Line the lower jaw of a toy that collects up to four steel discs, 24 mm across, 2 mm high and under 2 g each, and lets them slide out when it is tipped over. Take x forward from the tongue's root and z square to the tongue. The jaw is a 1.8 mm shell; outside, its half width is 34.6 at x 37, 33.8 at x 52, 27.6 at x 66 and 19 at x 75, and its bottom lies at z -36, -34.5, -27.5 and -18.5 there. A tray roofs the space at z -8.2 as far as x 55.5 and at z -4.9 beyond. On the +y side a slot, from y 13.9 to 22, runs through the tray from behind the store to x 44.9; a slider moves along it with its underside at z -8. The mouth is a notch 40 mm wide and 12 mm deep below z -1.5. Two round screw posts rise from the jaw at x 51, 21.5 mm either side, 6.5 mm thick at the tray and about 7 mm at the jaw's skin. A third post at x 23 must stay outside the store. Yearly need: 200,000.

Only light discs slide on this piece, so it is a thin moulding in black ABS, 1.2 mm thick. It follows the inside of the jaw with 0.2 mm of gap, which leaves the discs as much room as the jaw allows.

A back wall at about x 30 shuts the store off from the post at x 23. It leans for draft, and the corner where it meets the bowl has an outside radius of 2.4 mm, so no disc wedges in a sharp corner there. The rim steps with the tray and ends 0.05 mm under it; a disc can't slip over it. That also traps the piece between jaw and tray without a screw. Where the tray's slot crosses the back wall, it leaves a hole of 14 x 8 mm over the store, too small for a 24 mm disc to pass, and the slider passes 0.25 mm above the rim. But a disc on edge can poke 12 - √(12² - 7²) = 2.3 mm up into the hole, and the slider runs only 0.2 mm above the tray's underside, so it can jam on the disc. The back wall must step forward round the slot, to about x 45.5, to keep the discs out from under it.

The front has the same notch as the jaw. Holes let the two screw posts through. Their sides lean about 3°, which lets the mould's steel faces close on each other without scraping.

CAD program (build123d, mm):

```python
"""Mouth guide. The black lining of the mouth, where the baits collect; they slide out under the tongue when the toy is tipped over."""

import functools
import math
from bisect import bisect
from itertools import accumulate
from build123d import *

SUB = Mode.SUBTRACT
WALL = 1.8
WELL = 4.3
WELL_WALL = 1.1
JAW_RIM = -1.5
JAW_ROWS = [  # along the tongue from its root, ends square to it
    (10, -34, 0, 30, JAW_RIM, 2.8, 2), (22, -35, 0, 30.4, JAW_RIM, 2.8, 2), (37, -36, 0, 34.6, JAW_RIM, 2.7, 2), (52, -34.5, 0, 33.8, JAW_RIM, 2.6, 2), (66, -27.5, 0, 27.6, JAW_RIM, 2.5, 2),
    (75, -18.5, 0, 19, JAW_RIM, 2.3, 2), (79.5, -9.5, 0, 10, JAW_RIM, 2.1, 2), (80.7, -3.8, 0, 3, JAW_RIM, 2, 2)]
FLOOR = -6.6
FLOOR_T = 1.6
LEDGE = 51
PALATE_Z, PALATE_BACK = (-4.9, -3.5), 55.5  # the tray's higher front part: its underside and top, and the x where it begins
TRAY_POSTS = [(LEDGE, 21.5), (LEDGE, -21.5)]
GUIDE_BACK = 30
MOUTH = (20, 12)  # the notch in the jaw: half width, depth
SIDE = Plane(origin=(0, 0, 0), x_dir=(1, 0, 0), z_dir=(0, -1, 0))  # drawn in (x, z), raised toward -y


def rod(d, a, b, far_d=None):
    """A cylinder, or a cone, from a to b."""
    a, b = Vector(a), Vector(b)
    plane = Plane(origin=a, z_dir=b - a)
    return Solid.make_cone(d / 2, far_d / 2, (b - a).length, plane) if far_d else Solid.make_cylinder(d / 2, (b - a).length, plane)


def peg(d, at, z0, z1, far_d=None):
    return rod(d, (*at, z0), (*at, z1), far_d)


def slab(outline, z0, z1):
    """A face, or a polygon of points, raised straight from z0 to z1."""
    face = outline if isinstance(outline, Face) else Face(Wire.make_polygon(outline))
    return Solid.extrude(Pos(0, 0, z0) * face, (0, 0, z1 - z0))


def faired(rows, count=400):
    """Many rows, on curves that pass through the given ones and never overshoot them."""
    steps = [math.hypot(b[0] - a[0], max(abs(v - u) for u, v in zip(a[1:4], b[1:4]))) for a, b in zip(rows, rows[1:])]
    rates = [[(v - u) / h for u, v in zip(a, b)] for a, b, h in zip(rows, rows[1:], steps)]
    slopes = [rates[0], *([2 * p * q / (p + q) if p * q > 0 else 0 for p, q in zip(a, b)] for a, b in zip(rates, rates[1:])), rates[-1]]
    starts, out = [0, *accumulate(steps)], []
    for i in range(count):
        s = i * starts[-1] / (count - 1)
        k = min(bisect(starts, s), len(steps)) - 1
        t, h = (s - starts[k]) / steps[k], steps[k]
        out.append([(1 + 2 * t) * (1 - t) ** 2 * a + t * (1 - t) ** 2 * h * p + t * t * (3 - 2 * t) * b + t * t * (t - 1) * h * q for a, b, p, q in zip(rows[k], rows[k + 1], slopes[k], slopes[k + 1])])
    return out


def stations(rows, wall, shut, count):
    """The rows of the surface that lies one wall inside, at even steps; shut: the last row closes the body."""
    fine = faired(rows)
    if wall:
        inner = []
        for r in fine:
            near = [(q, math.sqrt(wall**2 - (q[0] - r[0]) ** 2)) for q in fine if abs(q[0] - r[0]) < wall]
            inner.append([r[0], max(q[1] + d for q, d in near), min(q[2] - d for q, d in near), min(q[3] - d for q, d in near), *r[4:]])
        fine = [r for r in inner if not shut or r[0] < fine[-1][0] - wall and r[3] > 1 and r[4] - r[1] > 1]
    run = [0, *accumulate(math.hypot(b[0] - a[0], max(abs(v - u) for u, v in zip(a[1:4], b[1:4]))) for a, b in zip(fine, fine[1:]))]
    return [fine[min(bisect(run, run[-1] * k / (count - 1)), len(fine)) - 1] for k in range(count)]


def quadrant(long, half, n, count, lean_across=0.0, lean_along=0.0):
    """Points (along, across) of a quarter section, from its widest line to its end; the leans are its draft."""
    fine = []
    for k in range(201):
        s, c = math.sin(k * math.pi / 400) ** (2 / n), abs(math.cos(k * math.pi / 400)) ** (2 / n) * (k < 200)
        fine.append(Vector((long - min(lean_along * half, long / 2) * c) * s, (half - min(lean_across * long, half / 2) * s) * c))
    run = [0, *accumulate((b - a).length for a, b in zip(fine, fine[1:]))]
    spots = [(bisect(run, s := run[-1] * k / count) - 1, s) for k in range(1, count)]
    return [fine[0], *(fine[i] + (fine[i + 1] - fine[i]) * ((s - run[i]) / (run[i + 1] - run[i])) for i, s in spots), fine[-1]]


def closed(points):
    """A smooth curve through evenly spaced points, shut by a line."""
    return Wire([Edge.make_spline(points, parameters=list(range(len(points)))), Edge.make_line(points[-1], points[0])])


def trough(rows, side, wall, count):
    """A loft along X of the sections' upper (side 1) or lower (-1) halves. It runs on past the widest line, to be trimmed at the parting."""
    wires, rows = [], stations(rows, wall, True, count)
    for k, (x, z0, z1, half, mid, n0, n1) in enumerate(rows):
        a, b = rows[max(k - 1, 0)], rows[min(k + 1, count - 1)]
        lean = 0.035 * min(math.hypot(1, (b[3] - a[3]) / (b[0] - a[0])), 4)
        points = quadrant(z1 - mid if side > 0 else mid - z0, half, n1 if side > 0 else n0, 9, lean_across=lean)
        step = points[0] - points[1]
        points = [Vector(x, p.Y, mid + side * p.X) for p in [points[0] + step * (1 + wall / 8), *points]]
        wires.append(closed(points + [Vector(p.X, -p.Y, p.Z) for p in points[-2::-1]]))
    return Solid.make_loft(wires)


@functools.cache
def jaw_body(wall=0.0):
    return trough(JAW_ROWS, -1, wall, 16)


TRAY_UNDER = FLOOR - FLOOR_T


def mouth_notch(more=0.0):
    """The opening that tongue and bait pass through."""
    points = [(p.Y, JAW_RIM - p.X) for p in quadrant(MOUTH[1] + more, MOUTH[0] + more, 2.8, 6, lean_across=0.15)]
    points = [(points[0][0] + 0.6, JAW_RIM + 4), *points]
    face = Face(closed([Vector(62, y, z) for y, z in points + [(-y, z) for y, z in points[-2::-1]]]))
    return Solid.extrude(face, (50, 0, 0))


def behind(x):
    """All that lies behind a plane across the tongue; it leans for draft."""
    return SIDE * slab([(x - 1.4, 10), (x + 1.5, -44), (-90, -44), (-90, 10)], -60, 60)


GUIDE_GAP, GUIDE_WALL, GUIDE_R = 0.2, 1.2, 2.4


def guide_top():
    """All above the mouth guide's rim, which follows the tray's underside so that no disc slips over it."""
    low, high = TRAY_UNDER - 0.05, PALATE_Z[0] - 0.05
    return SIDE * slab([(0, low), (PALATE_BACK + 0.2, low), (PALATE_BACK + 0.8, high), (110, high), (110, 30), (0, 30)], -60, 60)


def guide_openings():
    """For the jaw's posts; they lean 3 degrees."""
    return [peg(WELL + 2 * WELL_WALL + 0.4, at, -35, TRAY_UNDER + 1, WELL + 2 * WELL_WALL + 3.5) for at in TRAY_POSTS]


def guide_body(wall=0.0):
    """The bowl with its back wall, and the corner between them rounded."""
    bowl = (jaw_body(WALL + GUIDE_GAP + wall) - behind(GUIDE_BACK + wall)).solid()
    back = bowl.faces().sort_by(Axis.X)[0]
    return bowl.fillet(GUIDE_R - wall, back.edges().sort_by(SortBy.LENGTH)[-1:])


with BuildPart() as guide:
    add(guide_body())
    add(guide_body(GUIDE_WALL), mode=SUB)
    add([guide_top(), mouth_notch(), *guide_openings()], mode=SUB)

result = guide.part
```
